- Function: the outer side of a hollow steel column, and the face on which an electrical cabinet hangs.
- Datum: y from the column's front face, z from the floor.
- It closes the gap between front and back plates, from y = 8 to 192. Below is a foot plate at z = 305, above a cover strip at z = 2,262.
- Cabinet: six M8 screws at y = 50 and 150, z = 400, 700 and 1,000. They reach 8.4 mm past the wall's outer face. Its mass is about 70 kg.
- Earth screw M6 at y = 100, z = 1,128.
- Cables pass into the cabinet through an opening of 120 x 50, corners 20, centred on y = 100, z = 1,080.
- Column bending puts up to 25 kN of vertical pull in this wall, at the lifting drive's peak force.
- Quantity: 150 a year.

The neighbours set the outline, 184 x 1,957 mm; what is left to choose is the thickness. I take 8 mm S235. It gives the cabinet's M8 screws a full diameter of thread without weld nuts, which nobody could mend inside a closed column.

The weakest section is beside the cable opening, where (184 - 120) x 8 = 512 mm² remain. The full 25 kN would give 49 MPa there, far below yield, so the opening needs no frame.

The wall is cut by laser in one pass with its opening, then tapped flat on the bench before it is welded in. The earth screw gets its own M6 thread, 23 mm above the middle of the opening's upper edge, so the lead is short and its lug doesn't cover the cables. The finished column is painted as one piece, with the seven threads plugged and a ring of 20 mm round the earth screw masked, because paint there would insulate the earth lead's lug.

CAD program (build123d, mm):

```python
"""Outer wall, drawn lying flat: x is the brief's y, y is the brief's z, and the outer face lies on z = 8."""

from functools import cache
from build123d import *

HIGH = (Align.CENTER, Align.CENTER, Align.MAX)


def grid(us, vs):
    return [(u, v) for u in us for v in vs]


TUBE_H = 250
FOOT_T = 10
BASE_TOP = FOOT_T + TUBE_H
SEAT_T = 22
SEAT_RECESS = 2
PLATE = 8
DEPTH = 200  # of column and beam
SOLE_T = 25
COLUMN_Z = BASE_TOP + SEAT_T - SEAT_RECESS + SOLE_T
BEAM_TOP = 2270
ENTRY_Z, ENTRY_WINDOW = 1080, (120, 50)  # from the column into the cabinet
CABINET_SCREWS = grid((50, 150), (400, 700, 1000))
FRAME_EARTH = (100, 1128)


def on(places, points=((0, 0),), z=0, under=False):
    """Places at these points of each of the places, at height z, pointing up or, if under, down."""
    return [p * Pos(u, v, z) * Rot(180 * under, 0, 0) for p in places for u, v in points]


def face(points, z, under=False):
    return on([Location()], points, z, under)


def through(places, d, depth):
    with Locations(*places):
        Cylinder(d / 2, depth, align=HIGH, mode=Mode.SUBTRACT)


def window(place, width, height, radius, depth):
    with BuildSketch(mode=Mode.PRIVATE) as opening:
        RectangleRounded(width, height, radius)
    extrude(place * opening.sketch, amount=-depth, mode=Mode.SUBTRACT)


def brick(x0, x1, y0, y1, z0, z1, mode=Mode.ADD):
    with Locations((min(x0, x1), min(y0, y1), min(z0, z1))):
        Box(abs(x1 - x0), abs(y1 - y0), abs(z1 - z0), align=Align.MIN, mode=mode)


@cache
def make_outer_wall():
    with BuildPart() as wall:
        brick(PLATE, DEPTH - PLATE, COLUMN_Z, BEAM_TOP - PLATE, 0, PLATE)
        through(face(CABINET_SCREWS, PLATE), 8, PLATE)
        through(face([FRAME_EARTH], PLATE), 6, PLATE)
        window(Pos(DEPTH / 2, ENTRY_Z, PLATE), *ENTRY_WINDOW, 20, PLATE)
    return wall.part


result = make_outer_wall()
```
